Please design the lever that an actuator pulls to turn a turbocharger's vane crank. Angles are from the inner arm's line, seen from the turbine side, with the crank axis as centre.

- Shaft end: 6.88 mm round, with two flats 5.9 mm apart, parallel to the arm's line.
- Actuator pin: 6.1 mm spigot, 30 mm out, 25.5° anticlockwise.
- Stop screw, M5: at the closed end its flat tip lies parallel to a line 10° clockwise, 6 mm to the clockwise side of it, centred 12 mm out.
- Housing wall: 8.5 mm from the axis, on the side away from the pin.

The rod pulls with up to 100 N, 10 mm beyond the lever's rear face, so the shaft sees 3 N·m or the screw 250 N. Both shaft and pin are to be fixed for good. Temperature is about 300 °C. 20,000 a year.

Everything this lever touches lies in one plane, so it can be a flat blank: 304 stainless strip, 2.5 mm thick, pierced, blanked and tumbled. Shaft and pin are welded into it.

It is 12 mm wide with round ends. That leaves 2.5 mm beside the shaft's eye, one thickness, which a punch needs, and clears the housing wall by 2.5 mm. Bending across that eye is about 3000 / 48 = 62 MPa; the rod's offset also twists the plain strip beyond it, with 1125 / 22 = 51 MPa of shear.

The shaft's eye is 6.98 mm with flats 6 mm apart, turned 25.5° from the lever's line. The flats therefore set the angle to the inner arm. The pin's eye is 6.2 mm.

A heel on one side gives the stop screw a straight edge. It is turned 35.5° from the lever's line, so it lies square to the screw when they meet, and it runs past the screw's full width before its 2 mm corner radius.

The part in CadQuery (millimetres):

```python
"""Outer lever."""

from math import cos, radians, sin
import cadquery as cq


def polar(radius, angle, about=(0, 0)):
    return about[0] + radius * cos(radians(angle)), about[1] + radius * sin(radians(angle))


CRANK_ANGLE = 30
BORE_D = 7
PLAY = 0.12
SHAFT_D = BORE_D - PLAY
WELD_GAP = 0.1
EYE_D = 6.2  # the lever's eye for the actuator pin
TAIL_EYE_D, TAIL_EYE_W = SHAFT_D + WELD_GAP, 6  # the lever's eye for the shaft's tail: the full journal, with two flats
LEVER_L, LEVER_T, LEVER_W = 30, 2.5, 12
HEEL_L, HEEL_R = 17, 2  # the lever's heel, which meets the stop screw
ARM_ANGLE = 13
LEVER_ANGLE = 38.5
STROKE = 40  # working stroke, half to each side of where the arm stands radial
TO_SCREW = CRANK_ANGLE - STROKE / 2 - ARM_ANGLE
HEEL_ANGLE = -LEVER_ANGLE - TO_SCREW  # on the lever: the heel lies square to the screw when they meet


def corners(body, *points):
    return [
        body.edges("|Z").edges(cq.selectors.NearestToPointSelector((x, y, LEVER_T / 2))).val()
        for x, y in points
    ]


def keyed(d, width):
    """An eye for the shaft, with its two flats."""
    return (
        cq.Workplane("XY")
        .circle(d / 2)
        .extrude(LEVER_T)
        .intersect(cq.Workplane("XY").rect(d + 1, width).extrude(LEVER_T))
    )


def heel_corners():
    """The heel's outer corner, and the inner one where it runs into the lever's edge."""
    r = LEVER_W / 2
    inner = (HEEL_L + r * sin(radians(HEEL_ANGLE))) / cos(radians(HEEL_ANGLE))
    return polar(r, HEEL_ANGLE - 90, polar(HEEL_L, HEEL_ANGLE)), (inner, -r)


outer, inner = heel_corners()
lever = (
    cq.Workplane("XY")
    .moveTo(0, LEVER_W / 2)
    .lineTo(LEVER_L, LEVER_W / 2)
    .threePointArc((LEVER_L + LEVER_W / 2, 0), (LEVER_L, -LEVER_W / 2))
    .lineTo(*inner)
    .lineTo(*outer)
    .lineTo(*polar(LEVER_W / 2, HEEL_ANGLE - 90))
    .threePointArc((-LEVER_W / 2, 0), (0, LEVER_W / 2))
    .close()
    .extrude(LEVER_T)
)
lever = lever.newObject(corners(lever, outer, inner)).fillet(HEEL_R)
lever = lever.cut(
    keyed(TAIL_EYE_D, TAIL_EYE_W).rotate((0, 0, 0), (0, 0, 1), ARM_ANGLE - LEVER_ANGLE)
)
lever = lever.cut(cq.Workplane("XY").moveTo(LEVER_L, 0).circle(EYE_D / 2).extrude(LEVER_T))

result = lever
```
